- This is the outer left side of a machine's base cabinet. It hides the frame, leads cables upward and lets a fan breathe.
- Datum: depth inward from the outer face; y rearward from the front panel's face; z from the floor.
- Frame and rear panel edge: depth 30. The rear panel's outer face is at y 725.
- An upper side panel starts at z 681. Cables pass between the two through an oblong grommet: depth 7 to 25, y 110 to 240.
- A console stands ahead of the front panel from z 545 up, with its end at depth 30.5.
- Below the console, a filler plate at depth 53.5 to 55 joins the cheek's front edge to the front panel.
- Fan: 120 mm, middle at y 595, z 500, M4 on a 105 mm square. A 12 mm test finger must not pass.
- Room: up to 75 ahead of the front panel, and 50 clear of the floor.
- 60 a year, indoors.

The side has to be a hollow shell 30 mm deep, so I fold it from one 1.52 mm sheet: a flat face with all six edges turned inward, and small reliefs at the corners. The folds stiffen the face and give edges to weld to the rear panel and filler.

Most folds are 30 mm deep and end at the frame. The two lower front ones are 55 mm, to reach the filler. Above z 544 the front fold is cut back to 30 mm, which leaves the console's end 0.5 mm.

The top fold lies at z 680, with an 18 x 130 mm opening for the grommet.

The fan breathes through eleven slots, each 5 mm high with 4 mm of metal between them. They fill a circle of 108 mm and give about 4900 mm² of opening. They are cut along with the outline, so no separate grille is needed outside. Four 4.5 mm holes take the fan's screws.

The part in CadQuery (millimetres):

```python
"""Lower cheek left. x is the depth inward from the outer face and z the height above the floor; the front panel's face lies at y = -325, so y here is the brief's y less 325."""

import math
import cadquery as cq


CLEAR = {3: 3.4, 4: 4.5, 5: 5.5, 6: 6.6, 8: 9}
SKIN, BEND, RELIEF = 1.52, 1.5, 0.6  # 16 gauge
HALF_WIDTH, INNER = 500, 470
NOSE = -400
FRONT = -325
BACK = 400
SEAM_Z = 680
SKIRT_TAB_Z = 62
CHEEK_FACE = 55
LOWER_CHEEK = [(-330, SKIRT_TAB_Z), (BACK, SKIRT_TAB_Z), (BACK, SEAM_Z), (FRONT, SEAM_Z), (-364, 600), (-388, 88)]
RISER = ((7, 25), (-215, -85))  # cable way through the cheeks: depth from the outer face, y
CABINET_FAN_AT = (270, 500)
FAN_HOLES = 105
CONSOLE_UNDER = 545


def block(xs, ys, zs):
    size = [max(ends) - min(ends) for ends in (xs, ys, zs)]
    return cq.Workplane("XY").box(*size, centered=False).translate((min(xs), min(ys), min(zs)))


def turn_at(a, b, c):
    """The angle by which a path turns left at b, in radians."""
    first, second = math.atan2(b[1] - a[1], b[0] - a[0]), math.atan2(c[1] - b[1], c[0] - b[0])
    return (second - first + math.pi) % math.tau - math.pi


def beside(path, by):
    """The path that runs parallel, so far to the left."""
    out = []
    for k, p in enumerate(path):
        a, b = (path[k - 1], p) if k else (p, path[1])
        half = turn_at(a, p, path[k + 1]) / 2 if 0 < k < len(path) - 1 else 0
        way = math.atan2(b[1] - a[1], b[0] - a[0]) + half + math.pi / 2
        out.append((p[0] + by * math.cos(way) / math.cos(half), p[1] + by * math.sin(way) / math.cos(half)))
    return out


def flange(start, end, depth):
    """An edge of the floor from start to end (y, z), folded toward +x to its depth."""
    length = math.dist(start, end)
    ay, az = (end[0] - start[0]) / length, (end[1] - start[1]) / length
    plane = cq.Plane(
        origin=(0, end[0] - ay * RELIEF, end[1] - az * RELIEF),
        xDir=(0, az, -ay),
        normal=(0, -ay, -az),
    )
    wall = BEND + SKIN
    return (
        cq.Workplane(plane)
        .moveTo(-1, 0)
        .lineTo(0, 0)
        .tangentArcPoint((wall, wall), relative=False)
        .lineTo(wall, depth)
        .lineTo(BEND, depth)
        .lineTo(BEND, wall)
        .tangentArcPoint((0, SKIN), relative=False)
        .lineTo(-1, SKIN)
        .close()
        .extrude(length - 2 * RELIEF)
    )


def pan(outline, depths):
    """A sheet on an anticlockwise outline, each edge folded toward +x to its depth, with relieved corners."""
    ring = [outline[-1], *outline, *outline[:2]]
    floor = beside(ring, BEND + SKIN)[1:-1]
    body = cq.Workplane("YZ").polyline(floor[:-1]).close().extrude(SKIN)
    for start, end, depth in zip(floor, floor[1:], depths):
        body = body.union(flange(start, end, depth))
    return body


def lower_cheek():
    rim = HALF_WIDTH - INNER
    return (
        pan(LOWER_CHEEK, (rim, rim, rim, rim, CHEEK_FACE, CHEEK_FACE))
        .cut(block((rim, CHEEK_FACE), (NOSE, FRONT), (CONSOLE_UNDER - 1, SEAM_Z)))  # room for the console
        .cut(block(*RISER, (SEAM_Z - SKIN, SEAM_Z)).edges("|Z").fillet(5))
    )


def air_slots(body, middle_y, middle_z):
    """A round field of slots, as wide as a 120 mm fan's mouth"""
    for k in range(-5, 6):
        half = round(math.sqrt(54 ** 2 - (9 * k) ** 2))
        slot = (
            cq.Workplane("XY")
            .box(SKIN, 2 * half, 5, centered=(False, True, True))
            .edges("|X")
            .fillet(2)
            .translate((0, middle_y, middle_z + 9 * k))
        )
        body = body.cut(slot)
    return body


fan_holes = (
    cq.Workplane("YZ", origin=(0, *CABINET_FAN_AT))
    .rarray(FAN_HOLES, FAN_HOLES, 2, 2)
    .circle(CLEAR[4] / 2)
    .extrude(SKIN)
)

result = air_slots(lower_cheek(), *CABINET_FAN_AT).cut(fan_holes)
```
